The robot's forearm turns as a whole about its own length and carries the wrist. It is also the spindle of that joint.

All distances run from the elbow axis. The front bearing has a 140 bore and lies 96 to 78 ahead; the rear one has a 130 bore and lies 58 to 76 behind. A hard seal sleeve of 142 bore is pressed on from 113 to 96 ahead. The housing's front face is at 112 ahead, and the forearm goes in from that side. A gear slides over the 130 journal and bolts to a face 80 behind, with six M6 and a 6 mm dowel on a 110 circle.

The wrist bolts on 424 ahead: eight M5, 60 to each side and 14 and 27 above and below centre, with two 6 mm pins 46 to each side, one 12 lower. Two 16 mm shafts run through, 52 above and below centre.

The elbow drive can load the wrist centre, 565 ahead, with 600/0.565 = 1,060 N. Keep it light; 200 a year.

A hollow link with a bearing spindle at one end suits a casting at 200 a year. I choose A356, sand cast on one core, because the elbow and shoulder lift this weight.

The front is a box of 142 × 104 with 6 mm walls, tall enough for the two shafts. Where it meets the spindle, 121 ahead of the elbow, the moment is 1,060 × 0.444 = 470 N m. Across the weak side that gives about 5 MPa, so strength does not set the wall.

The spindle has a bore of 124 and is relieved to 138 between its journals, so only the seats need fine turning. A web 34 thick at the rear holds the gear's threads. Funnels in its front lead the shafts into their 19 mm holes when the wrist slides on.

The wrist flange is about 14 thick, with milled lands for the screw heads outside the box. A 184 collar stands 1 mm off the housing and covers the seal.

CAD program (CadQuery, mm):

```python
"""Forearm."""

import math
import cadquery as cq

FORE_L = 565
DRAFT = 1.5
PRESS = 0.04
SEAT_FIT = 0.01
LEAD = 0.5
RIM_CHAMFER = 1
SPINDLE_BEARING_BORE, SPINDLE_BEARING_WIDTH = 140, 18
REAR_BEARING_BORE = 130
FRONT_BEARING_X = -96
REAR_BEARING_X = 58
GEAR_X = 80
WRIST_NECK = 141
JOINT_X = WRIST_NECK - FORE_L
TUBE_W, TUBE_H, TUBE_R, TUBE_WALL = 104, 142, 12, 6
JOINT_W, JOINT_H, JOINT_R, JOINT_T, JOINT_WINDOW = 136, 160, 60, 14, (64, 56)
JOINT_LAND, JOINT_SCREW_Y, JOINT_SCREW_Z, JOINT_DOWEL_Y = 53, 60, (-27, -14, 14, 27), 46
BULGE_D, BULGE_L, COLLAR_D, COLLAR_X = 52, 78, 184, (-121, -113)
SPINDLE_BORE, SPINDLE_WEB, SPINDLE_HOLE, SPINDLE_PCD, SHAFT_Z, SHAFT_HOLE = 124, 46, 50, 110, 52, 20
SPINDLE_RELIEF, SEAL_SLEEVE_BORE, FUNNEL_D, FUNNEL_L = 138, 142, 44, 12
THREAD, THREAD_CORE, THREAD_L, CORE_L = 6, 5, 18, 21
SCREW_CLEARANCE = 5.5
DOWEL_D = 6

FRONT_SHOULDER = FRONT_BEARING_X + SPINDLE_BEARING_WIDTH
SPINDLE_R = (SPINDLE_BEARING_BORE + SEAT_FIT) / 2
REAR_R = (REAR_BEARING_BORE + SEAT_FIT) / 2
SLEEVE_R = (SEAL_SLEEVE_BORE + 2 * PRESS) / 2

# The end faces, with z pointing out of the metal
SPINDLE_FACE = cq.Plane(origin=(GEAR_X, 0, 0), xDir=(0, 0, -1), normal=(1, 0, 0))
JOINT_FACE = cq.Plane.named("ZY", (JOINT_X, 0, 0))
SHAFT_PLACES = [(side * SHAFT_Z, 0) for side in (-1, 1)]
JOINT_SCREWS = [(z, side * JOINT_SCREW_Y) for z in JOINT_SCREW_Z for side in (-1, 1)]
JOINT_DOWELS = [(0, JOINT_DOWEL_Y), (-12, -JOINT_DOWEL_Y)]


def turned(profile, origin=(0, 0, 0)):
    """Revolves a half section of corners (x, r) about x."""
    return cq.Workplane("XZ", origin=origin).polyline(profile).close().revolve(360, (0, 0), (1, 0))


def tube(x, length, wall=0):
    """A length of the forearm's section; its narrow sides are roofed for draft."""
    w, h = TUBE_W / 2 - wall, TUBE_H / 2 - wall
    roof = w * math.tan(math.radians(DRAFT))
    section = (
        cq.Sketch()
        .polygon([(0, -h), (w, roof - h), (w, h - roof), (0, h), (-w, h - roof), (-w, roof - h), (0, -h)])
        .vertices("<X or >X")
        .fillet(TUBE_R - wall)
    )
    return cq.Workplane("YZ", origin=(x, 0, 0)).placeSketch(section).extrude(length)


def oval(x, width, height, radius, length):
    return cq.Workplane("YZ", origin=(x, 0, 0)).rect(width, height).extrude(length).edges("|X").fillet(radius)


def joint_flange():
    """Its back is roofed for draft."""
    low = JOINT_X + JOINT_T + LEAD
    ridge = low + JOINT_W / 2 * math.tan(math.radians(DRAFT))
    roofed = (
        cq.Workplane("XY")
        .polyline([(JOINT_X, -JOINT_W / 2), (low, -JOINT_W / 2), (ridge, 0), (low, JOINT_W / 2), (JOINT_X, JOINT_W / 2)])
        .close()
        .extrude(JOINT_H, both=True)
    )
    return oval(JOINT_X, JOINT_W, JOINT_H, JOINT_R, 2 * JOINT_T).intersect(roofed)


def forearm_body():
    body = tube(JOINT_X, COLLAR_X[0] - JOINT_X + 4).union(joint_flange())
    for side in (-1, 1):  # bulges over the drive shafts
        body = body.union(turned(
            [(0, 0), (0, BULGE_D / 2), (BULGE_L - 14, BULGE_D / 2 - 1), (BULGE_L, BULGE_D / 4), (BULGE_L, 0)],
            origin=(JOINT_X, 0, side * (JOINT_H - BULGE_D - 2) / 2),
        ))
    spindle = turned([
        (GEAR_X, 0),
        (GEAR_X, REAR_R - 1),
        (GEAR_X - 1, REAR_R),
        (REAR_BEARING_X - 2, REAR_R),
        (REAR_BEARING_X - 6, SPINDLE_RELIEF / 2),
        (FRONT_SHOULDER + 5, SPINDLE_RELIEF / 2),
        (FRONT_SHOULDER + 1, SPINDLE_R),
        (FRONT_BEARING_X - 1, SPINDLE_R),
        (FRONT_BEARING_X - 3, SLEEVE_R),
        (COLLAR_X[1], SLEEVE_R),
        (COLLAR_X[1], COLLAR_D / 2 - RIM_CHAMFER),
        (COLLAR_X[1] - RIM_CHAMFER, COLLAR_D / 2),
        (COLLAR_X[0] + 2, COLLAR_D / 2),
        (COLLAR_X[0] - 2, 0),
    ])
    return body.union(spindle)


def forearm_room():
    throat_x = COLLAR_X[0] - 10
    throat = tube(throat_x, 30, TUBE_WALL).intersect(
        cq.Workplane("YZ", origin=(throat_x, 0, 0)).circle(SPINDLE_BORE / 2).extrude(-throat_x)
    )
    room = tube(JOINT_X + JOINT_T, throat_x - JOINT_X - JOINT_T, TUBE_WALL).union(throat)
    room = room.union(turned([
        (COLLAR_X[1], 0),
        (COLLAR_X[1], SPINDLE_BORE / 2),
        (SPINDLE_WEB, SPINDLE_BORE / 2),
        (SPINDLE_WEB, SPINDLE_HOLE / 2),
        (GEAR_X, SPINDLE_HOLE / 2),
        (GEAR_X, 0),
    ]))
    bore = cq.Workplane("YZ").circle(SPINDLE_BORE / 2).extrude(GEAR_X)
    for side in (-1, 1):  # lead the drive shafts into the web
        funnel = turned(
            [(0, 0), (0, FUNNEL_D / 2), (FUNNEL_L, SHAFT_HOLE / 2 - 2), (FUNNEL_L, 0)],
            origin=(SPINDLE_WEB, 0, side * SHAFT_Z),
        )
        room = room.union(funnel.intersect(bore))
    return room.union(oval(JOINT_X, *JOINT_WINDOW, 20, JOINT_T + 1))


def drill(places, profile):
    """Blind holes with the half section (r, z), at the places on the stack."""
    cutter = cq.Workplane("XZ").polyline(profile).close().revolve(360, (0, 0), (0, 1)).val()
    return places.eachpoint(lambda place: cutter.moved(place), True)


def dowel_holes(places, depth):
    return drill(places, [(0, 0), (DOWEL_D / 2, 0), (DOWEL_D / 2, -depth), (0, -depth - 0.3 * DOWEL_D)])


forearm = forearm_body().cut(forearm_room())

# lands for the screw heads
land = cq.Workplane("XY", origin=(JOINT_X + JOINT_T, JOINT_LAND, 0)).box(
    JOINT_T, JOINT_W / 2, JOINT_H, centered=(False, False, True)
)
forearm = forearm.cut(land).cut(land.rotate((0, 0, 0), (1, 0, 0), 180))

# spindle face: threads, dowel and drive shafts
spindle_taps = drill(
    cq.Workplane(SPINDLE_FACE).polarArray(SPINDLE_PCD / 2, 30, 360, 6),
    [(0, 0), (THREAD / 2, 0), (THREAD / 2, -THREAD_L), (THREAD_CORE / 2, -THREAD_L),
     (THREAD_CORE / 2, -CORE_L), (0, -CORE_L - 0.3 * THREAD_CORE)],
)
spindle_dowel = (
    SPINDLE_PCD / 2 * math.cos(math.radians(60)),
    SPINDLE_PCD / 2 * math.sin(math.radians(60)),
)
forearm = (
    forearm
    .cut(spindle_taps)
    .cut(dowel_holes(cq.Workplane(SPINDLE_FACE).pushPoints([spindle_dowel]), 11))
    .cut(cq.Workplane(SPINDLE_FACE).pushPoints(SHAFT_PLACES).circle((SHAFT_HOLE - 1) / 2).extrude(SPINDLE_WEB - GEAR_X))
)

# joint face: screws, dowels and drive shafts
forearm = (
    forearm
    .cut(cq.Workplane(JOINT_FACE).pushPoints(JOINT_SCREWS).circle(SCREW_CLEARANCE / 2).extrude(-JOINT_T - 1))
    .cut(dowel_holes(cq.Workplane(JOINT_FACE).pushPoints(JOINT_DOWELS), 9))
    .cut(cq.Workplane(JOINT_FACE).pushPoints(SHAFT_PLACES).circle(SHAFT_HOLE / 2).extrude(-JOINT_T - 1))
)

result = forearm
```
